- Cushions a forearm or the lower back during knee raises.
- It sits on a flat board, 284 x 130 mm with 23 mm corner radii, and covers it to the edge.
- Two T-nut flanges stand on the board, on its long centre line, 100 mm either side of the middle: 22 mm across and 1.5 mm thick.
- A thin cover is stretched over it, so its outer edges must be soft curves that won't crease or wear the cloth.
- A forearm brings up to 600 N and should not feel the board.
- 9,000 a year, in dry rooms; the cover keeps sweat off.

A slab cut from sheet would need its top and edges carved by hand. At 9,000 a year, I would rather foam each cushion to shape in a shut mould, from firm polyurethane of about 80 kg/m³.

It is 22 mm thick in the middle. The top is crowned, falling 3.5 mm towards the long sides and 4.2 mm towards the ends, so a stretched cover presses on it everywhere and doesn't bridge a hollow. A 12 mm radius round the top edge lets the cloth turn gently.

The underside is flat, for glue, and the mould parts there. Two recesses in it, 24 mm across and 1.5 mm deep, clear the T-nut flanges by 1 mm all round, so the foam still lies flat on the board.

The model, in FreeCAD:

```python
"""Pad foam. Firm polyurethane, about 80 kg/m3; its two recesses clear the T-nuts."""

import FreeCAD as App
import Part
from FreeCAD import Vector

PAD_L, PAD_W, PAD_T, PAD_R = 286, 132, 35, 24
PAD_EDGE = 13
CROWN_ALONG, CROWN_ACROSS = 2400, 600  # radii of the padded face
COVER = 1
BOARD = 12
BOLT_PITCH = 200
NUT_FLANGE_D = 22
NUT_FLANGE = 1.5
BOLTS = (-BOLT_PITCH / 2, BOLT_PITCH / 2)


def cushion(inset, base):
    """The crowned shape of a pad, less inset all round, from z = base up; the board's back is at z = 0, and its front, on which the foam lies, at z = BOARD."""
    axis = Vector(0, 0, PAD_T - CROWN_ALONG)
    centre = Vector(0, 0, PAD_T - CROWN_ACROSS)
    circle = Part.makeCircle(CROWN_ACROSS - inset)
    # stand the circle in the YZ plane, its start at +y, so the seam is clear of the padded face
    circle.Placement = App.Placement(centre, App.Rotation(Vector(1, 1, 1), 120))
    profile = Part.Face(Part.Wire(circle))
    crown = profile.revolve(axis, Vector(0, 1, 0), 20).rotated(axis, Vector(0, 1, 0), -10)

    length, width = PAD_L - 2 * inset, PAD_W - 2 * inset
    outline = Part.makeBox(length, width, PAD_T, Vector(-length / 2, -width / 2, base))
    corners = [e for e in outline.Edges if abs(e.tangentAt(e.FirstParameter).z) > 0.99]
    outline = outline.makeFillet(PAD_R - inset, corners)

    body = crown.common(outline).Solids[0]
    top = max(body.Faces, key=lambda f: f.CenterOfMass.z)
    return body.makeFillet(PAD_EDGE - inset, top.Edges)


recesses = [
    Part.makeCylinder(NUT_FLANGE_D / 2 + 1, NUT_FLANGE, Vector(b, 0, BOARD))
    for b in BOLTS
]

result = cushion(COVER, BOARD).cut(recesses)
Part.show(result)
```
